- Anchors the wire bail of a cable elbow in a cast resin flange, and carries three earth inserts while the resin is cast.
- Datum: the flange's top face, up positive. The flange is 28 mm thick and about 109 mm across.
- Bail: 3 mm wire, hooked into two opposite points on a 90 mm circle above the face; six positions, 60° apart.
- Pull: 500 N upward, shared by two points.
- Inserts: three, 120° apart, midway between bail points, with axes at -14. Each has a 5.1 mm spigot and a shoulder at 37.3 mm radius, and goes in from outside.
- An earthed 42 mm screen and a 48.7 mm collar stand in the middle.
- Every bail point must be earthed through the inserts.
- Weather on the exposed parts.
- 10,000 a year.

All six bail points need earth and a fixed place, so they are arms of one stamping. Stainless 304, 1.5 mm thick, stands the weather uncoated.

The flat ring lies 5.25 mm under the face, with a 54 mm bore round the screen. Six arms turn up at 45 mm radius and stand 10 mm out of the resin. Each is 10 mm wide with a 4 mm eye, so 250 N on 6 x 1.5 = 9 mm² gives 28 MPa. The flat, buried part of an arm covers about 100 mm², which puts a mean of 2.5 MPa on the resin above.

Between them three ears turn down, their outer faces at 37.3 mm against the inserts' shoulders. Their 5 mm holes hold the spigots by 0.1 mm of press. Bends have an inside radius of one thickness, and the holes lie clear of them.

The part in build123d (millimetres):

```python
"""Bail ring. Z = 0 is the middle of the flat sheet, 6 mm below the flange's top face, and up is positive.

SEAT_Z, FLANGE_Z and PARTING_Z are heights above the bushing's lower end and serve only for differences.
"""

from build123d import *

SEAT_Z = 138
FLANGE_Z = 166
PARTING_Z = (SEAT_Z + FLANGE_Z) / 2
FLANGE_D = 110  # for the DIN 42538 A clamp, four M10 studs on 123
INSERTS, INSERT_ANGLE = 3, -60
INSERT_AT = FLANGE_D / 2 + 0.3
INSERT_L = 18
TABS, TAB_ANGLE, TAB_CIRCLE = 6, -90, 90
TAB_W, TAB_T, TAB_H, TAB_CORNER = 10, 1.5, 10, 1
EYE_D, EYE_Z = 4, 4.5
RING_AF, RING_BORE, RING_DEPTH, TAB_R = 65, 54, 6, 1.5  # buried in the flange
EAR_HOLE_D, EAR_END = 5, 5.5
EAR_AT, EAR_DROP = INSERT_AT - INSERT_L - TAB_T / 2, FLANGE_Z - RING_DEPTH - PARTING_Z
SPOKES = [INSERT_ANGLE + k * 360 / INSERTS for k in range(INSERTS)]
ARMS = [  # of the bail ring: direction, radius, height of the end, hole, height of the hole
    *[(TAB_ANGLE + k * 360 / TABS, TAB_CIRCLE / 2, RING_DEPTH + TAB_H, EYE_D, RING_DEPTH + EYE_Z) for k in range(TABS)],
    *[(a, EAR_AT, -EAR_DROP - EAR_END, EAR_HOLE_D, -EAR_DROP) for a in SPOKES]]


def bent_strip(middle, radius, thickness, width):
    """Strip along a middle line in XZ, bent to that inside radius."""
    with BuildPart() as strip:
        with BuildLine(Plane.XZ) as path:
            FilletPolyline(middle, radius=radius + thickness / 2)
        with BuildSketch(Plane((middle[0][0], 0, middle[0][1]))):
            Rectangle(thickness, width)
        sweep(path=path.wire())
    return strip.part


def pierced_arm(at, end, hole_d, hole_z):
    with BuildPart() as arm:
        add(bent_strip([(at, end), (at, 0), (RING_AF / 2, 0)], TAB_R, TAB_T, TAB_W))
        fillet(arm.edges().filter_by(Axis.X).sort_by_distance((at, 0, end))[:2], TAB_CORNER)
        with Locations(Plane.YZ.offset(at) * Pos(0, hole_z)):
            Hole(hole_d / 2)
    return arm.part


with BuildPart() as ring:
    with BuildSketch():
        RegularPolygon(RING_AF / 2, 2 * TABS, major_radius=False, rotation=90 / TABS)
    extrude(amount=TAB_T / 2, both=True)
    add([Rot(0, 0, a) * pierced_arm(*sizes) for a, *sizes in ARMS])
    fillet(ring.edges().filter_by(Axis.Z).filter_by_position(Axis.Z, -TAB_T / 2, TAB_T / 2), TAB_CORNER)
    Hole(RING_BORE / 2)

result = ring.part
```
